Two of a quadcopter's four rotors turn clockwise, seen from above, and need this 10-inch propeller: three blades, 254 mm across, with 114 mm of pitch. At 16,000 rpm it should lift 40 N on no more than 0.62 N m. It sits on a 5 mm shaft, on a serrated metal face 14 mm wide that drives it, and a nut with an 11.8 mm flange clamps it from above. The nut's thread is placed for a hub 8.5 mm high. The motor's bell below is 37 mm across, and its rim lies 3.5 mm under the seat. Teams break propellers and carry spares, so it must be cheap and light. Craft production takes 2,000 a year.

At 16,000 rpm the tips move at 1,676 × 0.127 = 213 m/s, so the blades must be light outside and strong at the root. I mould them in nylon with 30% glass, filled from the hub outward so that the fibres tend to lie along the blades.

Outside the roots, thickness falls from about 3.3 mm to 0.9 mm at the tip. The chord grows to 21 mm at radius 47 and then narrows to 2.6 mm, which keeps mass and drag low where speed is highest. The blade angle follows the 114 mm pitch from radius 36 outward; nearer the hub it stays at 27°, since the full pitch would stand the short root sections almost upright.

The hub is 13.5 mm wide, so it covers nearly all of the driving face, and has 0.5° of draft. Its 5.05 mm bore centres it on the shaft. I estimate 0.58 N m at 40 N and 48 MPa at the roots; both are still to be tested. The 48 MPa is for a plain root, 3.7 mm high. Sharp corners at the hub could double it to about 96 MPa; this nylon breaks at about 110 MPa when damp, so too little would be left for repeated flights. A 1 mm radius all round would end at most 0.3 mm above the hub's foot, under the trailing edge. Instead, each root spreads above and below in a hollow of about 2 mm radius, and is 5.5 mm high where it meets the hub. The section there is 1.4 times as large, so the plain stress falls to 48 / 1.4 = 34 MPa; even if the blunt corner that is left doubles it, that makes 69 MPa. In the hollow itself, whose radius is 0.6 of the blade's thickness, the 48 MPa rises by about a quarter, to 60 MPa.

The model, in build123d:

```python
"""CW propeller."""

import math
from build123d import *

ON_FACE = (Align.CENTER, Align.CENTER, Align.MIN)
PROP_R, PROP_PITCH, BLADES = 127, 114, 3
HUB_D, HUB_H, HUB_DRAFT, PROP_BORE = 13.5, 8.5, 0.5, 5.05
ROOT_ANGLE, CAMBER, EDGE_T = 27, 0.035, 0.7
BLADE = [(4, 8.3, 6.4), (5, 8.55, 6.4), (5.8, 8.75, 6.4), (6.4, 8.9, 6.1), (6.8, 9, 5.3), (7.2, 9.1, 4.5), (7.6, 9.2, 4), (8, 9.3, 3.7), (8.6, 9.45, 3.6),  # the root spreads into the hub in a hollow of about 2 radius
         (10, 9.8, 3.5), (17, 13, 3), (25, 16.5, 2.7), (35, 19.8, 2.5), (47, 21, 2.3), (60, 20, 2.1), (75, 17.8, 1.9), (90, 15, 1.6), (104, 12.2, 1.4),  # radius, chord, thickness along z
         (115, 9.8, 1.2), (122, 7.8, 1.1), (125.5, 5.6, 1), (PROP_R, 2.6, 0.9)]
BLADE_Z, BLADE_RISE = 4, 0.5


def blade_line(r, chord, thickness, hand):
    """Along the chord at radius r, from the leading edge: (y, z of the camber line, half thickness along z). hand: 1 turns anticlockwise, seen from above."""
    angle = min(math.atan(PROP_PITCH / (2 * math.pi * r)), math.radians(ROOT_ANGLE))
    rows = []
    for t in (0, 0.04, 0.14, 0.3, 0.5, 0.75, 1):
        along = (0.45 - t) * chord
        swell = 2.6 * math.sqrt(t) * (1 - t)
        rows.append((hand * along * math.cos(angle), BLADE_Z + BLADE_RISE * r / PROP_R + along * math.sin(angle) + 4 * CAMBER * chord * (t * (1 - t) - 0.2), (EDGE_T + (thickness - EDGE_T) * swell) / 2))
    return rows


hand = -1

with BuildPart() as blade:
    for r, chord, thickness in BLADE:
        rows = blade_line(r, chord, thickness, hand)
        with BuildSketch(Plane.YZ.offset(r)):
            with BuildLine():
                upper = Spline(*[(y, z + h) for y, z, h in rows])
                lower = Spline(*[(y, z - h) for y, z, h in reversed(rows)])
                Line(upper @ 1, lower @ 0)
                Line(lower @ 1, upper @ 0)
            make_face()
    loft()
with BuildPart() as prop:
    Cone(HUB_D / 2, HUB_D / 2 - HUB_H * math.tan(math.radians(HUB_DRAFT)), HUB_H, align=ON_FACE)
    with PolarLocations(0, BLADES):
        add(blade.part)
    Hole(PROP_BORE / 2)

result = prop.part
```
